This part links two joints of a robot arm: it stands on the turning hub of the lower one and carries the motor module of the upper one, whose axis is square to the first.

Datum: the upper joint's axis is Z; the module's flange rests on the plane z = 0; +Y points to the hub.

1. Module: flange 101 mm across at z = 0, with a body 85 mm across that passes toward -Z. Six M4 screws on a 93 mm circle, the first on X, reach 6 mm past z = 0.
2. Hub: a disc 90 mm across, its top at y = 174, its axis at z = 24. Its lug, 56 mm wide, has a flat face on z = 0 with M6 threads at (±17, 167) and (0, 158).
3. Covers, from both sides, on faces at x = ±30 and z = -6: an M3 screw at y = 54, a 5 x 5 mm peg at y = 87.
4. Load: 130 N m about either joint's axis.
5. Two a year, indoors.

Module and lug share the plane z = 0, so a flat part does the job. It is milled from 6061-T6 plate on both sides, and the holes in its edges are drilled in a jig.

A ring 101 mm across with an 85.1 mm bore takes the module. Its 8 mm wall leaves about 2 mm on each side of the M4 threads. The web is 60 mm wide, as the covers ask, and 18 mm thick. A 130 N m stop of the upper joint bends it edgewise at 14 MPa where the peg holes weaken it (130 / 9.4 cm³). A stop of the lower joint twists it at about 25 MPa. Fillets of 12 mm lead the web into the ring.

Three screws close together would be a poor hold against turning. The web's end therefore stands on the hub. The 130 N m then becomes about 4.6 kN at the screws (130 / 0.028), under the 6.3 kN that three M6 hold by friction.

The part in build123d (millimetres):

```python
"""Shoulder frame."""

import math
from functools import cache
from types import SimpleNamespace as Sizes
from build123d import *

OUTPUT_FACE = (-184, 16, -86, 16, -219, 5, 58)  # along each axis, from the link's origin
LARGE = Sizes(name="Large", d=85, gear_d=85, post_circle=76, flange_d=101, hub_d=90, count=6, turn=0,
              link=Sizes(m=5, circle=75, length=12), centre=Sizes(m=5, circle=34, length=30, count=8), stack=Sizes(m=4, circle=75, length=40, seat=15), mount=Sizes(m=4, circle=93, length=20),
              ring_hub=46, ring_rim=64, spoke=9, race=62, bore=20, cup=63, cup_boss=44, pilot=66,
              ring=10, bearing=28, boss=31, clamp=37, gear=38, teeth=46, housing=48, stator=58.5, stator_end=81, plate=82, housing_end=84, plate_rim=87, plate_end=92, board=100, tube_end=108, floor=111, bottom=122,
              stator_d=69, rotor_d=41, shaft_d=20, shaft_bore=15.5, shaft_middle=23, tube_d=14, ball=(20, 23.8, 32, 7), seal=(26, 4), nose_seal=(18, 24, 3),
              plate_boss=68, magnet_d=14, magnet_at=26, star_r=29, star_seat=18, disc_spring=(28, 460), lead_d=4, lead_at=31.2,
              loop_at=20, plug_at=28, bus_plug=(20, -8), gauge_plug=22,
              seat=Sizes(m=6, across=(-22, 0, 22), off=26, dowel=(5, 16), dowels=((-11, 26), (11, 26))), window=(66, 22), hub_t=10, lug=Sizes(m=6, half=28, inner=10, face=24, top=33, spots=((-17, 17), (17, 17), (0, 26))))
LEAD_IN = 0.5
WEB_HALF = 30
WEB_T = 18
SHOULDER_STAY, SHOULDER_PEG, PEG = (-30, -54), (-30, -87), (5, 5)  # y, z of the screw that holds each shoulder shell to its frame, and of the peg that keeps it from turning; the peg's diameter and length
SCREWS = {2: (0.4, 3.8, 1.5, 2.4, 4.3), 3: (0.5, 5.5, 2.5, 3.4, 6), 4: (0.7, 7, 3, 4.5, 7.6), 5: (0.8, 8.5, 4, 5.5, 9.5), 6: (1, 10, 5, 6.6, 11), 8: (1.25, 13, 6, 9, 14)}


def polar(r, angle, about=(0, 0)):
    return (about[0] + r * math.cos(math.radians(angle)), about[1] + r * math.sin(math.radians(angle)))


def circle_of(d, count, turn=0, about=(0, 0)):
    return [polar(d / 2, turn + 360 * k / count, about) for k in range(count)]


def bolts(size, which, turn=0):
    """A bolt circle of a joint module."""
    return circle_of(which.circle, size.count, size.turn + turn)


def facing(origin, z, x=None):
    """The place at origin whose Z points along z."""
    return Location(Plane(origin, x_dir=x or ((0, 1, 0) if abs(Vector(z).normalized().X) > 0.9 else Vector(0, 1, 0).cross(Vector(z)) if abs(Vector(z).normalized().Y) < 0.9 else (1, 0, 0)), z_dir=z))


def up(z, spots=((0, 0),)):
    return [Pos(x, y, z) for x, y in spots]


def down(z, spots=((0, 0),)):
    return [Pos(x, y, z) * Rot(180, 0, 0) for x, y in spots]


def turn(profile, mode=Mode.ADD, at=Location()):
    """Revolves corners (diameter, z[, chamfer]) about Z."""
    corners, points = [Vector(c[0] / 2, c[1]) for c in profile], []
    for k, (corner, given) in enumerate(zip(corners, profile)):
        beside = (corners[k - 1], corners[(k + 1) % len(corners)])
        points += [corner + (other - corner).normalized() * given[2] for other in beside] if len(given) > 2 else [corner]
    with BuildSketch(Plane(at * Rot(90, 0, 0))) as section:
        Polygon(*points, align=None)
    revolve(section.sketch, Axis(at), mode=mode)


@cache
def cutter(profile):
    with BuildPart() as tool:
        turn(profile)
    return tool.part


def sink(places, *steps, point=False, mode=Mode.SUBTRACT):
    """Holes along -Z of each place, in steps (diameter, depth); point: the last ends in a drill's cone."""
    profile, last = [(0, 0)], 0
    for d, depth in steps:
        profile, last = profile + [(d, -last), (d, -depth)], depth
    with Locations(*places):
        add(cutter((*profile, (0, -last - point * 0.3 * steps[-1][0]))), mode=mode)


def bore(place, d, depth):
    """A bore that fits, along -Z of its place, with a lead-in."""
    turn([(0, 0), (d + 2 * LEAD_IN, 0), (d, -LEAD_IN), (d, -depth), (0, -depth)], Mode.SUBTRACT, place)


def clear(places, m, depth, head=0):
    """Clearance holes for screws, counterbored so deep for their heads."""
    sink(places, *([(SCREWS[m][4], head)] if head else []), (SCREWS[m][3], depth))


def tap(places, m, depth, blind=True):
    """Tapped holes; a blind one is drilled three pitches deeper."""
    pitch = SCREWS[m][0]
    sink(places, (m, depth), *([(m - pitch, depth + 3 * pitch)] if blind else []), point=blind)


def across_x(spots, x=0, side=1):
    return [facing((side * x, y, z), (side, 0, 0)) for y, z in spots]


def shoulder_stays(spot=SHOULDER_STAY):
    return [*across_x([spot], WEB_HALF), *across_x([spot], WEB_HALF, -1)]


def module_seat(s, thickness):
    """The bore and the threads by which a frame carries a module's flange."""
    bore(Location(), s.d + 0.1, thickness)
    tap(up(0, bolts(s, s.mount)), s.mount.m, thickness, blind=False)


def ring_and_web(centre, d, web, blend):
    with BuildSketch() as plan:
        Polygon(*web, align=None)
        with Locations(centre):
            Circle(d / 2)
        fillet([v for v in plan.vertices() if abs(math.dist((v.X, v.Y), centre) - d / 2) < 0.01 and len([e for e in plan.edges().filter_by(GeomType.LINE) if e.distance_to(v) < 0.01])], blend)
    return plan.sketch


def shell_holes(in_frame):
    """For the screws and pegs of the shoulder shells; in_frame gives the frame's y, z of a shell's."""
    tap(shoulder_stays(in_frame(*SHOULDER_STAY)), 3, 8)
    sink(shoulder_stays(in_frame(*SHOULDER_PEG)), (PEG[0] + 0.2, PEG[1] + 0.5), point=True)


s, foot = LARGE, OUTPUT_FACE[0] + LARGE.hub_t
with BuildPart() as frame:
    extrude(ring_and_web((0, 0), s.flange_d, [(-WEB_HALF, 0), (WEB_HALF, 0), (WEB_HALF, -foot), (-WEB_HALF, -foot)], 12), WEB_T, dir=(0, 0, -1))
    module_seat(s, WEB_T)
    clear(down(-WEB_T, [(x, -OUTPUT_FACE[0] - z) for x, z in s.lug.spots]), s.lug.m, WEB_T, head=6.5)
    shell_holes(lambda y, z: (-z, y + s.lug.face))

result = frame.part
```
